This panel is the narrow strip of a powered bed's deck between the joint in the middle of the frame and the hinge where the thighs rise. Datum: the hinge axis, 43 mm below the panel's underside.

Requirements:
- It lies on two steel cross tubes, centred 100 and 165 mm from the axis, which end 665 mm either side of the bed's centreline. M6 bolts come up through each tube at the centreline and at 620 mm either side.
- The thigh's panel begins 38 mm beyond the axis, is equally thick, and rises 43°. The two must stay 20 mm apart.
- At the joint the cover's outer face is 189 mm from the axis; allow 2 mm for cloth.
- At the sides the cover's outer face is 762 mm from the centreline, with at least 25 mm of foam inside it.
- A thin foam pad is glued on top, and nothing may stand up into it.
- A person sitting on the edge puts 1,100 N on it, 682 mm from the centreline.
- 20,000 are needed a year.

The tubes carry the sitter almost to the edge, so the load lies only 17 mm beyond their ends: 19 N·m on a 149 × 12 mm section, about 5 MPa. Plywood 12 mm thick does that easily, and it takes glue and staples for the upholstery.

The hinge side stops 38 mm short of the axis. With the thigh at 43° the upper edges are then 2 × (38 cos 21.5° − 55 sin 21.5°) = 30 mm apart. The other side runs to 187 mm, which leaves the 2 mm for cloth. The length is 1,470 mm, so 27 mm remains at each end for foam and cover.

Six T-nuts take the bolts. Each has a 7.5 mm hole with a 20 mm seat sunk 1.5 mm, so its flange lies flush under the pad. A router cuts outline, holes and seats from the sheet in one set-up, and no tool has to be made.

The part in CadQuery (millimetres):

```python
"""Hip panel. The hinge axis runs along y at x = 195, z = 306; z is measured up from the floor."""

import cadquery as cq

DECK_W = 1524  # queen mattress, 60 x 80 in
SPLIT_X, SPLIT_GAP = 4, 4
CLOTH = 1
PLY = 12
RIM = 26
HIP_GAP = 38
RAIL = (20, 30, 3)
BEARER = (25, 25, 2)
RAIL_LOW = 294
HIP_X = 195
BEARER_XS = (30, 95)  # all cross tubes run out to the border and carry whoever sits on it
T_NUT_D = 7.5
T_NUT_SEAT = 20
T_NUT_T = 1.5
HALF_W = DECK_W / 2
RAIL_TOP = RAIL_LOW + RAIL[1]
PLY_Z = RAIL_TOP + BEARER[1]
PANEL_HALF = HALF_W - CLOTH - RIM
FOOT_SPLIT = SPLIT_X + SPLIT_GAP / 2
BOLT_YS = (-620, 0, 620)  # where the tubes are least bent by a sitter on the edge
DECK_BOLTS = [(x, y) for x in BEARER_XS for y in BOLT_YS]

x0, x1 = FOOT_SPLIT + 2 * CLOTH, HIP_X - HIP_GAP

result = (
    cq.Workplane("XY", origin=(x0, 0, PLY_Z))
    .box(x1 - x0, 2 * PANEL_HALF, PLY, centered=(False, True, False))
    .faces(">Z")
    .workplane(origin=(0, 0, 0))
    .pushPoints(DECK_BOLTS)
    .cboreHole(T_NUT_D, T_NUT_SEAT, T_NUT_T)
)
```
